Five hand-moved upright joints on a medical cart each turn on a pivot fixed in the upper hub; at 50 carts that makes 250 a year. Depths count from the hub's underside. Above it each hub has a bore of 20 mm H7, 17 mm deep and in four of the five blind, in which the pivot must stay without fastenings. Below it, two PTFE-lined bushes of 20 mm bore reach down to 27 mm. From 27.5 to 31.5 mm lies a washer that must turn with the pivot; its opening is 20.2 mm wide with flats 14.2 mm apart. An M8 screw from below draws disc springs against the washer and enters the pivot by up to 18.5 mm. The worst bending moment is 88 N m, at the hub's underside. Cleaning fluid may reach the joint.

The bushes need a smooth, corrosion-resistant journal in line with its press seat, so both are turned in one chucking from 316 stainless bar, then passivated. Annealed 420 is stronger, but it resists corrosion well only when hardened: cleaning fluid could rust the journal, and rust would wear the bushes' lining.

The journal is 19.94 mm, for a free fit in the bushes. The seat is 20.06 mm, a press fit in the hub, with a taper at its end to start it. At the hub's underside the bending stress is about 88,000/768 = 115 MPa, 56% of the 205 MPa at which 316 yields, so the softer steel needs no thicker pivot.

Two milled flats, 14 mm apart and 4.5 mm long, key the washer. They reach 1 mm past its inner face, so it can follow the brake as that wears. The pivot ends 31 mm down, 0.5 mm inside the washer's outer face.

The M8 thread is 20 mm deep, so the screw never bottoms. Its 6.8 mm pilot runs through the whole length and lets air out of the blind bore during pressing.

CAD program (FreeCAD, mm):

```python
"""Spigot, turned from 316 stainless bar; annealed 420 could rust in cleaning fluid."""

import FreeCAD as App
import Part
from FreeCAD import Vector

PITCH = {3: 0.5, 4: 0.7, 5: 0.8, 6: 1, 8: 1.25, 12: 1.75}
LEAD_IN = 0.5
RECESS_TOP = 24
SPIGOT_D, SPIGOT_SEAT, SPIGOT_PRESS, SPIGOT_PLAY, SPIGOT_THREAD = 20, 17, 0.06, 0.06, 20
FLANGE_T = 1.5
FLATS = 14
FLATS_L = 4.5
THRUST_T = 4
TAKE_UP = 0.5
BRAKE_T = 2


def tap_drill(size):
    return round(size - PITCH[size] + 0.001, 1)


def turned(profile):
    """A profile (radius, z), revolved about z."""
    points = [Vector(r, 0, z) for r, z in profile]
    face = Part.Face(Part.makePolygon(points + points[:1]))
    return face.revolve(Vector(0, 0, 0), Vector(0, 0, 1), 360)


SPIGOT_END = -(FLANGE_T + RECESS_TOP + BRAKE_T + THRUST_T - TAKE_UP)


def spigot_profile():
    seat, journal = (SPIGOT_D + SPIGOT_PRESS) / 2, (SPIGOT_D - SPIGOT_PLAY) / 2
    return [(0, SPIGOT_END), (journal - LEAD_IN, SPIGOT_END), (journal, SPIGOT_END + LEAD_IN), (journal, 0), (seat, 0.5), (seat, SPIGOT_SEAT - 1.5), (seat - LEAD_IN, SPIGOT_SEAT), (0, SPIGOT_SEAT)]


part = turned(spigot_profile())
end = Vector(0, 0, SPIGOT_END)
part = part.cut(Part.makeCylinder(8 / 2, SPIGOT_THREAD, end))
part = part.cut(Part.makeCylinder(tap_drill(8) / 2, SPIGOT_SEAT - SPIGOT_END, end))
for y in (-SPIGOT_D, FLATS / 2):
    part = part.cut(Part.makeBox(2 * SPIGOT_D, SPIGOT_D - FLATS / 2, FLATS_L, Vector(-SPIGOT_D, y, SPIGOT_END)))

result = part.removeSplitter()
Part.show(result)
```
